Disinfectant is poured into a robot through a neck in the floor of a shallow ABS well. The well's floor is 2 mm thick with a 74.3 mm hole, and its upper face is the datum: nothing may stand above it, so that spills run in. At the rear the floor is flat only to 35.8 mm from the neck's axis; there it turns up into the well's wall, with a 6 mm radius underneath. A screw cap closes the neck, with an M64 × 3 thread that reaches 19 mm down, and a 63 × 2 mm O-ring under its rim. Below, coaxial within 3 mm, stands the tank's filler pipe: 70.4 mm bore, top edge 33 mm down. A foam ring, 84 mm outside, 64 inside and 7 mm thick when squeezed, lies on that edge and seals against the neck. Chlorine and peroxide solutions wet it daily. 300 a year.

The joint to the ABS well mustn't leak, so I glue it, and the neck has to survive chlorine and peroxide. PP and HDPE resist the liquid but don't bond, so I take PVC, turned and threaded from hollow bar; 300 pieces don't repay a mould.

The top is a 74 mm disc, 2 mm thick, which fills the hole in the well flush with its floor. Under it an 84 mm flange gives a 5 mm ring to bond from below, except at the rear. There the floor turns up before the hole's edge, so over some 30° of the circle the flange meets no flat, only a wedge that opens to about 3 mm within 4 mm of the hole. A thin glue line would leak there, so the glue must be a gap-filling methacrylate, which bonds PVC and ABS, and the wedge must be filled with it. The flange is 24 mm high, so its lower face lies 26 mm down and squeezes the foam to 7 mm.

From there a 64 mm spout hangs 15 mm into the filler pipe with 3.2 mm of air round it, which absorbs the pipe's 3 mm error.

The thread starts 3 mm down, behind a lead-in, and ends at 22.5 mm, past the cap's reach. A recess 70 mm wide and 1.75 mm deep holds the O-ring and squeezes it by an eighth before the rim seats.

The model, in build123d:

```python
"""Filler neck. Flush with the well's floor, so that spills run into the tank; its spout hangs free in the filler pipe."""

from build123d import *

THIN_WALL = 2
NECK_D = 74
NECK_FLANGE = (84, 24)
NECK_SPOUT = (64, 22)
NECK_THREAD = (64, 3)
NECK_BORE = 60.75
NECK_TAP = 22.5
NECK_LEAD_IN = (64.4, 3)
CAP_SEAT = (70, 1.75)
DOWN = (Align.CENTER, Align.CENTER, Align.MAX)

with BuildPart() as part:
    Cylinder(NECK_D / 2, THIN_WALL, align=DOWN)
    with Locations((0, 0, -THIN_WALL)):
        Cylinder(NECK_FLANGE[0] / 2, NECK_FLANGE[1], align=DOWN)
        Cylinder(NECK_SPOUT[0] / 2, NECK_FLANGE[1] + NECK_SPOUT[1], align=DOWN)
    chamfer(part.edges().group_by(Axis.Z)[0], 0.8)
    CounterBoreHole(NECK_BORE / 2, NECK_THREAD[0] / 2, NECK_TAP)
    Hole(NECK_LEAD_IN[0] / 2, NECK_LEAD_IN[1])
    Hole(CAP_SEAT[0] / 2, CAP_SEAT[1])

result = part.part
```
